A 24 V power board, 190 × 96 mm, stands on plastic spacers 6 mm in front of an aluminium wall in a vehicle that shakes. Its press-fit terminals carry up to 120 A, and their live pins stick out 1.9 mm behind the board. Keep them from ever touching the wall. From the board's centre, with x across and y up, the round spacers, 6 mm across, stand at x = −89, 0 and 89 on y = ±42, and at x = −36 and 58 on y = −42. They must keep their seat on bare metal. The wall is free for 102 mm to each side, 51 mm up and 60 mm down. Make 40 a year.

A loose strand or a bent board could bridge the 4.1 mm between pins and wall, and behind the main fuse that would be a heavy short. A sheet of flame-retardant polycarbonate, 1.5 mm thick, lies against the wall and still leaves 2.6 mm of air under the pins. It is glued to the wall, with the glue kept clear of the spacers' seats, or the shaking would walk it along the spacers to the pins.

It measures 194 × 100 mm, so it reaches 2 mm past the board on every side and stays inside the free wall. The corners are rounded to 5 mm.

Eight holes of 7 mm pass the 6 mm spacers with 0.5 mm all round. The board's screws then clamp spacer on metal, and no plastic sheet creeps under them. Outline and holes are milled in one setting on a CNC router, without a special tool. A laser would char the edges of polycarbonate, and char can conduct; the fumes are harmful too.

The model, in OpenSCAD:

```openscad
// Board insulator. It covers the bulkhead behind the power board's live pins.

$fn = 96;
eps = 0.01;

SIDES = [1, -1];

SPACER_H = 6;
POWER_BOARD = [190, 96];
POWER_BOARD_SCREWS = [
    for (x = [-89, 0, 89], a = SIDES) [x, a * 42],
    for (x = [-36, 58]) [x, -42]
];
INSULATOR_T = 1.5;

module centred(half_u, half_v, radius) {
    offset(r = radius)
        square([2 * (half_u - radius), 2 * (half_v - radius)], center = true);
}

module discs(d, centres) {
    for (c = centres)
        translate(c) circle(d = d);
}

translate([0, 0, -SPACER_H])
    difference() {
        linear_extrude(height = INSULATOR_T)
            centred(POWER_BOARD[0] / 2 + 2, POWER_BOARD[1] / 2 + 2, 5);
        translate([0, 0, -eps])
            linear_extrude(height = INSULATOR_T + 2 * eps)
                discs(7, POWER_BOARD_SCREWS);
    }
```
